Inside the lower end of a lifting mast, a block must tie the bronze nut of the lift screw to a square aluminium tube with an 82.55 mm bore; ten a year, greased and sheltered. The nut has a body 30 mm across that points up, with a 3 mm grease hole 21 mm above the flange on the side of one screw, and a flange 52 × 32 mm and 10 mm thick, held from below by two M5 cap screws 21 mm from the axis, and nothing may project below the tube's end, where four 20 mm rubber buffers at ±31, ±31 stop the mast. M5 screws that also locate guide pads come through each tube wall 15 mm above that end, at ±20, and a grease nipple with M6 thread must face a hole in one wall at 40 mm and feed the nut; a stalled drive can push or pull with 2,900 N.

The screws through the tube walls would pull thin walls inward and spoil the pads' running faces. The block is therefore milled from 6061-T6 to 0.1 mm under the bore, 82.45 mm square, with a 1 mm lead-in at the top. The bore of an extruded tube strays by some tenths of a millimetre, so each block is milled to its own tube as measured; 82.45 mm holds only for a bore of 82.55 mm. It is 47 mm high.

A recess 64 mm across and 19 mm deep takes the nut's flange and its screw heads, 15 mm in all. When lifting, the flange bears up against the recess's floor; when the mast is driven on to the buffers, the two nut screws carry 1,450 N each. The eight side screws share the load at 2,900 / 8 = 363 N. The block's corners stay solid, and there the buffers strike.

The side threads are 13 mm deep, which leaves about 1 mm of metal before the recess at the nearest point. The nipple's thread lies above the nut screws' holes, and a 3 mm way leads from it to the nut.

The model, in build123d:

```python
"""Nut block."""

import math
from functools import cache
from build123d import *

PLATE_10 = 9.53
BASE_Z = 397
FLOOR_Z = BASE_Z + PLATE_10
INNER = 88.9
INNER_WALL = 3.175
PILLAR_H = 46
FOOT_T = 25.4
FOOT_Z = FLOOR_Z + PILLAR_H
FOOT_TOP = FOOT_Z + FOOT_T
BUFFER_H = 10
BLOCK_H = 47
NUT_RECESS = (64, 19)
NUT_BOLT = 21
NUT_THREAD = 15
BLOCK_PLAY = 0.1
BLOCK_LEAD_IN = 1
NIPPLE_Z = 40
NIPPLE_THREAD = 10
GREASE_WAY = 3
MAST_Z = FOOT_TOP + BUFFER_H
PAD = (60, 30, 7.45)
LOWER_PAD_PINS = ((20, 0), 8.7)
LOWER_PAD_Z = MAST_Z + PAD[1] / 2
LOW = (Align.CENTER, Align.CENTER, Align.MIN)


def ring(radius, count, start=0):
    return [(radius * math.cos(a), radius * math.sin(a)) for a in (math.radians(start + 360 * k / count) for k in range(count))]


def corners(x, y, at=(0, 0)):
    return [(at[0] + i * x, at[1] + j * y) for i in (-1, 1) for j in (-1, 1)]


def outline(points, plane=Plane.XY):
    """A face through corner points; a third number rounds that corner."""
    with BuildSketch() as face:
        Polygon(*[p[:2] for p in points], align=None)
        for p in points:
            if len(p) > 2:
                fillet(face.vertices().sort_by_distance((p[0], p[1], 0))[0], p[2])
    flat = face.face()
    return plane * (flat if flat.normal_at().Z > 0 else -flat)


def slab(points, low, high, plane=Plane.XY, mode=Mode.ADD):
    extrude(outline(points, plane.offset(low)), amount=high - low, dir=plane.z_dir, mode=mode)


def rod(d, low, high, at=((0, 0),), plane=Plane.XY, mode=Mode.ADD):
    with Locations(*[plane.location * Pos(x, y, low) for x, y in at]):
        Cylinder(d / 2, high - low, align=LOW, mode=mode)


def bore(d, low, high, at=((0, 0),), plane=Plane.XY):
    rod(d, low, high, at, plane, Mode.SUBTRACT)


FACES = [Plane((0, 0, 0), (-y, x, 0), (x, y, 0)) for x, y in ring(1, 4)]  # across, up, outward on each side of the column
NUT_HOLES = ring(NUT_BOLT, 2, 90)
LOWER_PAD_HOLES = corners(*LOWER_PAD_PINS[0])[::2]
BLOCK_SCREWS = [(x, LOWER_PAD_Z - MAST_Z) for x, _ in LOWER_PAD_HOLES]
INNER_BORE = INNER - 2 * INNER_WALL
BLOCK_W = INNER_BORE - BLOCK_PLAY


def square(side, radius):
    return [(*p, radius) for p in ring(side / math.sqrt(2), 4, 45)]


@cache
def make_nut_block():  # the nut's flange is sunk into it, so that the guide pads can come right down to the tube's end
    with BuildPart() as nut_block:
        slab(square(BLOCK_W, 4), 0, BLOCK_H)
        chamfer(nut_block.faces().sort_by(Axis.Z)[-1].edges(), BLOCK_LEAD_IN)
        bore(30.2, 0, BLOCK_H)
        bore(NUT_RECESS[0], 0, NUT_RECESS[1])
        bore(5, 0, NUT_RECESS[1] + NUT_THREAD, NUT_HOLES)
        for face in FACES:
            bore(5, BLOCK_W / 2 - 13, BLOCK_W, BLOCK_SCREWS, face)
        bore(6, BLOCK_W / 2 - NIPPLE_THREAD, BLOCK_W, [(0, NIPPLE_Z)], FACES[1])
        bore(GREASE_WAY, 0, BLOCK_W, [(0, NIPPLE_Z)], FACES[1])
    return nut_block.part


result = make_nut_block()
```
